- Closes the rear of a spray gun's air valve, guides the valve stem, backs its spring and carries the paint-flow knob.
- Datum: the body's rear face; plus is rearwards.
- Body: 16.4 mm counterbore to -3, then M16 x 1 to -10.5. A shelf lies 10.5 mm below the axis.
- Stem: 5.85 mm in diameter, tail at +9.5 shut and +14.5 open.
- Valve spring: 10.4 mm outside, 27.5 mm free, 1.4 N/mm, front seat at -16.5. It must give 13 N.
- Needle collar: 8 mm across, front at +11. It is withdrawn rearwards.
- Knob: M14 x 1 internal thread, 14 mm long, its mouth set between +9 and +12.5.
- Air: 8 bar inside. The knob may pull rearwards with 270 N.
- 8,000 a year; thinner gets on it.

One turned piece keeps stem, spring and knob on one axis. It is brass C360, nickel-plated 5 µm.

The spring needs about 18 mm of length for 13 N, which puts its seat at +1.5, in an 11.4 mm pocket open to the front. Behind that a 6 mm bore guides the stem, with a groove for an O-ring. From +7.5 the bore opens to 9.1 mm, so the needle collar can move and come out. The last 6 mm is a 9 mm hex socket; tightening it needs no flats outside.

The front shank is 9 mm long, 6 mm of it threaded M16 x 1. An O-ring sits in the thread's relief and seals in the counterbore with 20 % squeeze. A 19 mm flange lands on the body and clears the shelf by 1 mm. The M14 x 1 thread runs to +21, so the knob keeps more than 7 mm of engagement at its outer setting.

The model, in OpenSCAD:

```openscad
// Guide housing.

$fn = 96;
eps = 0.01;

KEY_PLAY = 0.1;
GROOVE_W = 2.1;
GROOVE_DEPTH = 1.2;
SEAL_DEPTH = 3;
SEAL_BORE = 16.4;
STEM_D = 6;
HOUSING_GROOVE = 3.5;
// Threads: d, pitch, start (the tip of a male thread), end
HOUSING_THREAD = [16, 1, -9, 0];
KNOB_THREAD = [14, 1, 21, 7];
HOUSING_KEY = 9;
HOUSING_SOCKET = 6;
HOUSING_POCKET = 1.5;
HOUSING_ROOM = 7.5;
VALVE_SPRING_OUTER = 10.4;

// Corners of a male thread: chamfer, crest, and the relief at its shoulder.
function male(thread) =
    let (
        d = thread[0], pitch = thread[1], start = thread[2], end = thread[3],
        way = end > start ? 1 : -1,
        root = d - 1.4 * pitch,
        relief = max(1.5 * pitch, 1.5)
    )
    [
        [root, start],
        [d, start + way * (d - root) / 2],
        [d, end - way * relief],
        [root, end - way * relief],
        [root, end]
    ];

// Corners of an O-ring groove that begins at z.
function groove(d, root, z) =
    [[d, z], [root, z], [root, z + GROOVE_W], [d, z + GROOVE_W]];

// Corners of a male thread whose relief holds an O-ring.
function sealed(thread) =
    let (d = thread[0], end = thread[3], tip = male(thread))
    [
        tip[0],
        tip[1],
        each groove(d, SEAL_BORE - 2 * GROOVE_DEPTH, end - SEAL_DEPTH),
        [d, end]
    ];

front = HOUSING_THREAD[2];
back = KNOB_THREAD[2];
neck = male(KNOB_THREAD)[0][0];
room = HOUSING_KEY + KEY_PLAY;

knob_corners = male(KNOB_THREAD);
stem_groove = groove(STEM_D, STEM_D + 2 * GROOVE_DEPTH, HOUSING_GROOVE);

// The half section from [diameter, z] corners
corners = [
    [VALVE_SPRING_OUTER + 1, front],
    each sealed(HOUSING_THREAD),
    [19, 0],
    [19, 3.7],
    [17.4, 4.5],
    [neck, 4.5],
    for (i = [3:-1:0]) knob_corners[i],
    [room, back],
    [room, HOUSING_ROOM],
    [STEM_D, HOUSING_ROOM],
    for (i = [3:-1:0]) stem_groove[i],
    [STEM_D, HOUSING_POCKET],
    [VALVE_SPRING_OUTER + 1, HOUSING_POCKET]
];

// Turned by half a facet, so that the bore's corners stay clear of the socket's flats
module housing() {
    rotate(180 / $fn)
        rotate_extrude()
            polygon([for (c = corners) [c[0] / 2, c[1]]]);
}

// Hexagon socket, room across its flats
module socket() {
    translate([0, 0, back - HOUSING_SOCKET])
        cylinder(d = room / cos(30), h = HOUSING_SOCKET + eps, $fn = 6);
}

difference() {
    housing();
    socket();
}
```
